Four uprights join the lower and upper side rails of a robot's cabinet. Heights are from the lower rail's top.
- The rails are 40 mm wide and 467 mm apart.
- A seam between two covers runs down the outer face. The side hatch ends 14.5 mm from the upright's centre line, and the end cover begins 15.5 mm from it, on the same side. Both need metal behind their edges for shielding.
- The hatch takes M4 screws on the centre line at 159.5 and 328.5 mm. It is opened often, from outside only.
- A horizontal rail, 40 mm square, is welded to the side at 363.5 mm.
- Load: up to 1 kN downward.
- One shape for all four corners; 80 a year.

The seam sets the width, since the load hardly matters. 1 kN on about 430 mm² of steel is 2.3 MPa. The end cover begins 15.5 mm off the centre line, so a tube 40 mm wide reaches 4.5 mm behind its edge and backs the hatch fully. Most of that 4.5 mm is the tube's rounded corner, so a contact strip on the tube's flank closes the joint there.

I take square tube 40 × 40 × 3 mm in S235. It matches the rails' width, so the outer faces are flush and the covers lie flat. It is sawn square to 467 mm and welded at both ends.

Two 6.1 mm holes in the outer wall take M4 rivet nuts, which can be set and replaced from outside. Shallow countersinks sink their heads. As the holes are on the centre line, the same post fits left and right, front and rear.

The part in OpenSCAD (millimetres):

```openscad
// Cabinet post, drawn lying along x: its upper end at +x, its outer wall at -y. x = 0 is its middle, 233.5 mm above the lower rail's top.

$fn = 96;
eps = 0.01;

SKIN = 1.5;
CABINET_LOW = 450;
DECK = 1000;
HATCH_SCREW_Z = [482, 651, 820];
TUBE = 40;  // square tube: width, wall, outer corner radius
TUBE_WALL = 3;
TUBE_R = 4;
LOW_RAIL_Z = CABINET_LOW + SKIN + TUBE / 2;
TOP_RAIL_Z = DECK - SKIN - TUBE / 2;
RIVET_NUT = [6.9, 8.7, 4.5, 8.1];
RIVET_HOLE = 6.1;
CABINET_POST = TOP_RAIL_Z - LOW_RAIL_Z - TUBE;

// A hole down from the origin.
module drill(d, depth) {
    translate([0, 0, -depth - eps])
        cylinder(d = d, h = depth + 2 * eps);
}

module rivet_hole(depth) {
    chamfer = (RIVET_NUT[0] - RIVET_HOLE) / 2;
    drill(RIVET_HOLE, depth);
    translate([0, 0, -chamfer])
        cylinder(r1 = RIVET_HOLE / 2, r2 = RIVET_NUT[0] / 2 + eps, h = chamfer + eps);
}

module rounded_square(size, r) {
    offset(r = r)
        square(size - 2 * r, center = true);
}

module tube(length) {
    rotate([90, 0, 90])
        linear_extrude(length, center = true)
            difference() {
                rounded_square(TUBE, TUBE_R);
                rounded_square(TUBE - 2 * TUBE_WALL, TUBE_R - TUBE_WALL);
            }
}

difference() {
    tube(CABINET_POST);
    for (i = [1, 2])
        translate([HATCH_SCREW_Z[i] - (TOP_RAIL_Z + LOW_RAIL_Z) / 2, -TUBE / 2, 0])
            rotate([90, 0, 0])
                rivet_hole(TUBE_WALL);
}
```
